Two of these lie face to face between the twin blades of a knife switch. They carry two wire clips that squeeze the blades, and keep the blades apart when the switch is open.

Datum: the blades' pivot; x forward, y along the blade.

- Blades: 36 mm wide, 5 mm apart when closed. Open, they must stay at least 3 mm apart.
- Crossbar: 13 mm, at (0, 45), with some play.
- Clips: 3 mm wire, crossing at x = 27.7, y = 75 and 91. They must touch the carriers, to keep them at the blades' voltage.
- A fixed 5 mm contact tongue fills the gap when closed. Its lower edge runs from (-16, 67) to (17, 73), its front edge up from there at x = 17.
- A key between the blades fills x = ±5, y = 22 to 26.
- Each clip squeezes with about 90 N.
- 18,000 a year.

The tongue decides the outline. The carrier has to pass under it and up in front of it, so it is a hooked plate. Its upper edge stays at least 3 mm below the tongue, and its upright arm starts at x = 18, 1 mm in front.

Thickness is 2 mm. A pair makes 4 mm, which floats in the 5 mm gap when closed and holds the blades 4 mm apart when open.

The eye for the crossbar is 14 mm, giving the 13 mm bar its play. The clip holes are 4.3 mm and sit at x = 27.0, slightly behind the wire, so each clip bears on the front of its hole and makes the electrical contact.

No main current flows here and the stress is low, so mild steel will do. It is blanked in one tool, tumbled and zinc-plated. A short leg runs down to y = 26.

CAD program (build123d, mm):

```python
"""Spring carrier."""

from math import cos, radians, sin
from build123d import *

def polar(radius, angle):
    return radius * cos(radians(angle)), radius * sin(radians(angle))


BLADE_U = 103
BAR_AT = 45
CLIPS_AT = (75, 91)
CARRIER_T, CARRIER_BACK = 2, 10
WIRE, CLIP_R, CLIP_BEND, CLIP_CURL, CLIP_HOLE = 3, 15, 6, 42, 4.3  # the tips curl in to stand square in their seats
CURL_AT = polar(CLIP_R - CLIP_BEND, 90 - CLIP_CURL)
CLIP_U = BLADE_U + CLIP_BEND + CURL_AT[1]
CARRIER_CLIP = CLIP_U + CLIP_R - BLADE_U - (CLIP_HOLE - WIRE) / 2  # the clips touch the carriers and hold them at the blades' voltage
BAR_SLOT = 14
CARRIER = [(-CARRIER_BACK, 33, 3), (4, 33, 3), (10, 26, 2), (17, 26, 2), (17, 49, 6), (36, 73, 6), (36, 96, 3),
           (18, 96, 1), (18, 67, 1), (-CARRIER_BACK, 65, 3)]
CARRIER_HOLES = [(0, BAR_AT, BAR_SLOT)] + [(CARRIER_CLIP, y, CLIP_HOLE) for y in CLIPS_AT]


def outline(corners, holes=()):
    with BuildSketch() as sketch:
        Polygon(*[(x, y) for x, y, _ in corners], align=None)
        for x, y, radius in corners:
            if radius:
                fillet(sketch.vertices().sort_by_distance((x, y, 0))[0], radius)
        for x, y, d in holes:
            with Locations((x, y)):
                Circle(d / 2, mode=Mode.SUBTRACT)
    return sketch.sketch


corners = CARRIER
holes = CARRIER_HOLES
thickness = CARRIER_T

with BuildPart() as piece:
    extrude(outline(corners, holes), thickness, dir=(0, 0, 1))

result = piece.part
```
